- Cushions a prosthetic knee as it swings straight, and carries standing load at every step.
- Datum: floor of its pocket in the knee's head. The pocket is 10.5 mm fore and aft × 18 mm across for the first 1 mm, corners 2.2 mm; above that it opens to 18.5 mm fore and aft, still 18 mm across.
- A flat steel shelf first touches 5 mm above the floor.
- Load: about 1.9 kN with the wearer on the forefoot. At about 3 kN it should have given 0.9 to 1.7 mm, when metal lands beside it.
- It must stay in place upside down, yet be replaceable in a workshop without glue or solvent.
- One to two million strides a year, with sweat, rain and dust.
- 600 a year; tooling must stay small.

A pad that yields about a millimetre under 3 kN, millions of times, calls for a tough elastomer. I choose thermoplastic polyurethane of 95 Shore A. On the working face's 169 mm² the 3 kN makes 18 MPa; the actual give is to be tested.

The pad is a plain block 5 mm thick, injection moulded in a simple two-part tool with the sprue on its hidden back. Its back measures 10.5 × 18.4 mm, so it is squeezed 0.2 mm on each side across the knee. That holds it without glue, and it can be prised out when worn.

The sides taper 1 degree toward the working face, which lets it leave the mould. A 0.3 mm chamfer breaks the front edge. Fore and aft the pad fills only the shallow seat, so it can bulge into the open channel when pressed.

The model, in CadQuery:

```python
"""Extension bumper. Its back lies on z = 0."""

import cadquery as cq

LEAD_IN = 0.3
PAD_W = 10.5
PAD_L = 18
PAD_CORNER = 2.2
PAD_T = 5
PAD_GRIP = 0.2
PAD_DRAFT = 1

pad_outline = (
    cq.Sketch()
    .rect(PAD_W, PAD_L + 2 * PAD_GRIP)
    .vertices()
    .fillet(PAD_CORNER)
    .reset()
)

pad = (
    cq.Workplane("XY")
    .placeSketch(pad_outline)
    .extrude(PAD_T, taper=PAD_DRAFT)
    .faces(">Z")
    .edges()
    .chamfer(LEAD_IN)
)

result = pad
```
